A hand lever turns a 12 kV isolator through a pair of gears between two plates. Design the front one. Positions are right/up in mm from the main shaft.

- Pressed bushes Ø26 × 4 for the gear shafts at 0/0 and −107.6/−22.9, which is 110 mm apart; the gears' teeth have 0.3 mm of play there. Allow 450 N on the first and 1600 N on the second.
- Spacers behind, clamped by M8 bolts at −70/−85, 55/−80, −132/80 and 55/80.
- A stop pin with a Ø8 end at 45/0, loaded with 260 N.
- A pressed Ø8 lever stud at −40/55 and a pressed Ø5 spring peg at 10/−50.
- A locking magnet on M5 screws at −95.1/−71.9 and −95.1/−96.9.
- A travel switch on M5 screws at −84/10 and −84/36.
- A gas gauge's Ø16 stem at −108/136, to be steadied.
- Upright wires tied at −138/−62 and −138/42.
- Room: −160 to 165 across, −195 to 220 up.
- 600 a year, for dry indoor use.

The gears set the demand for accuracy: their two bushes must stand 110 mm apart, or the teeth bind or gain play. The laser sets that distance: it cuts both holes in one setting, within about 0.1 mm, which changes the play by 2 × 0.1 × tan 20° = 0.07 mm of the 0.3 mm. A reamer follows its hole and cannot shift it; it then brings both seats to size for the press fit, as it does those of the stud and the peg.

Stresses are small. The busier bush's seat sees 1600/(26 × 4) = 15 MPa and the stop pin's hole 260/(8 × 4) = 8 MPa, so 4 mm of mild steel is ample for them; the thickness comes from the length of the bushes.

The body measures 220 × 209 mm and reaches twice as far to the left of the main shaft as to the right, because the second shaft, the magnet and the switch are all on the left.

Only the gauge stands higher. A 28 mm wide ear goes up to it, with a 16.5 mm hole round the stem. Raising the whole top edge by those 55 mm would add 192 × 55 × 4 mm, about 0.33 kg.

Pairs of slots with a 5 mm bridge between them take the cable ties. The plate is zinc plated.

CAD program (build123d, mm):

```python
"""Isolator front plate. An ear at the top steadies the gauge."""

import math
from build123d import *

T = 2  # thin sheet, only a default here; this plate is PLATE_T thick
GAUGE_AT = {"switch": (-115, -21), "isolator": (-108, 136)}
GAUGE_STEM = 16
GAUGE_EAR = 14
PLATE_T = 4
BUSH_D = 26
STUD_D = 8
PEG_D = 5
PEG_SPAN = 50
LOAD_AT = (94, -116)
EARTH_AT = (94, 116)
CRANK_SWING = 100
TOGGLE_REST = 130.5
STOP_R = 30
STOP_FROM = 190
DETENT_AT = (-40, 55)
DETENT_PEG = (-40, -50)
PILLARS = {"switch": [(-45, -110), (50, -170), (-45, 194), (133, 194)], "isolator": [(-70, -85), (55, -80), (-132, 80), (55, 80)]}
GEAR_MODULE = 2
PINION_TEETH = 44
WHEEL_TEETH = 66
PINION_ANGLE = 192
WHEEL_STOP_R = 45
DIAL_R = 22
COIL_BOLTS = (20, 45)
COIL_STROKE = 6.5
PLUNGER_HEAD = 24
AUX_REACH = 20
AUX_SCREWS = [(AUX_REACH + 12, y) for y in (-13, 13)]
TIE_SLOT, TIE_BRIDGE = 6, 5  # a tie passes two slots, round the bridge between them
ISOLATOR_TIES = [(-138, -62), (-138, 42)]
X, Y, Z = Vector(1, 0, 0), Vector(0, 1, 0), Vector(0, 0, 1)
DOWN = (Align.CENTER, Align.CENTER, Align.MAX)
CUT = Mode.SUBTRACT


def polar(radius, angle, about=(0, 0)):
    return about[0] + radius * math.cos(math.radians(angle)), about[1] + radius * math.sin(math.radians(angle))


def bearing(a, b):
    """Direction from a to b."""
    return math.degrees(math.atan2(b[1] - a[1], b[0] - a[0]))


def swung(point, angle, to=(0, 0)):
    """A point turned about the origin, then carried to another."""
    return polar(math.hypot(*point), bearing((0, 0), point) + angle, to)


def at(x, y, z, way=Z, along=None):
    """A place whose z axis points one way and whose x axis lies along another."""
    return Location(Plane((x, y, z), x_dir=along or (Y if abs(way.X) > 0.9 else X), z_dir=way))


PINION_AT = polar(GEAR_MODULE * (PINION_TEETH + WHEEL_TEETH) / 2, PINION_ANGLE)
ISOLATOR_AUX = ((-52, 23), 180)  # the locking lever presses it while the isolator is between its positions
EARTH_LOCK = ((PINION_AT[0] + PLUNGER_HEAD / 2 + 0.5, PINION_AT[1] - DIAL_R - COIL_STROKE - 0.5), -90)  # face of the plunger, and the way to its magnet


def tie_bridges(places, t=T, datum=(0, 0, 0)):
    """Pairs of slots that run back from each place; the wires lie along its x axis."""
    with Locations(*[Pos(-Vector(datum)) * place * Pos(0, side * (TIE_BRIDGE + t) / 2) for place in places for side in (-1, 1)]):
        Box(TIE_SLOT, t, t, align=DOWN, mode=CUT)


def outline(*corners):
    """A sketch through corners (x, y), or (x, y, radius) where they are rounded."""
    with BuildSketch(mode=Mode.PRIVATE) as shape:
        Polygon(*[corner[:2] for corner in corners], align=None)
        for x, y, *radius in corners:
            if radius:
                fillet(shape.vertices().sort_by_distance((x, y, 0))[0], radius[0])
    return shape.sketch


def discs(points, d, mode=CUT):
    with Locations(*points):
        Circle(d / 2, mode=mode)


def aux_screws(tip, angle):
    return [swung(screw, angle, tip) for screw in AUX_SCREWS]


def coil_screws(face, angle=0):
    return [polar(x, angle, face) for x in COIL_BOLTS]


def mechanism_plate(shape, shafts, kind, studs, *more, ties=()):
    """More are further holes, each kind as (places, diameter)."""
    with BuildPart() as plate:
        with BuildSketch():
            add(shape)
            for points, d in ((shafts, BUSH_D), (PILLARS[kind], 8.5), (STOP_PINS[kind], 8.2), (studs, STUD_D), *more):
                discs(points, d)
        extrude(amount=PLATE_T)
        if ties:
            tie_bridges([at(*point, PLATE_T, Z, Y) for point in ties], PLATE_T)
    return plate.part


ISOLATOR_SHAFTS = [(0, 0), PINION_AT]
STOP_PINS = {
    "switch": [polar(STOP_R, TOGGLE_REST + STOP_FROM, LOAD_AT), polar(STOP_R, TOGGLE_REST + 180 - STOP_FROM - CRANK_SWING, EARTH_AT)],
    "isolator": [(WHEEL_STOP_R, 0)],
}
DETENT_ANCHOR = polar(PEG_SPAN, 0, DETENT_PEG)
ISOLATOR_PLATE = ((-150, 70), (-114, 95), 10)

(left, right), (low, top), r = ISOLATOR_PLATE
gauge_u, gauge_v = GAUGE_AT["isolator"]
stay = [(gauge_u + side * GAUGE_EAR, v, 8) for side in (1, -1) for v in (top, gauge_v + GAUGE_EAR)[::side]]
shape = outline((left, low, r), (right, low, r), (right, top, r), *stay, (left, top, r))

result = mechanism_plate(shape, ISOLATOR_SHAFTS, "isolator", [DETENT_AT], ([DETENT_ANCHOR], PEG_D),
                       (coil_screws(*EARTH_LOCK) + aux_screws(*ISOLATOR_AUX), 5.5), ([GAUGE_AT["isolator"]], GAUGE_STEM + 0.5), ties=ISOLATOR_TIES)
```
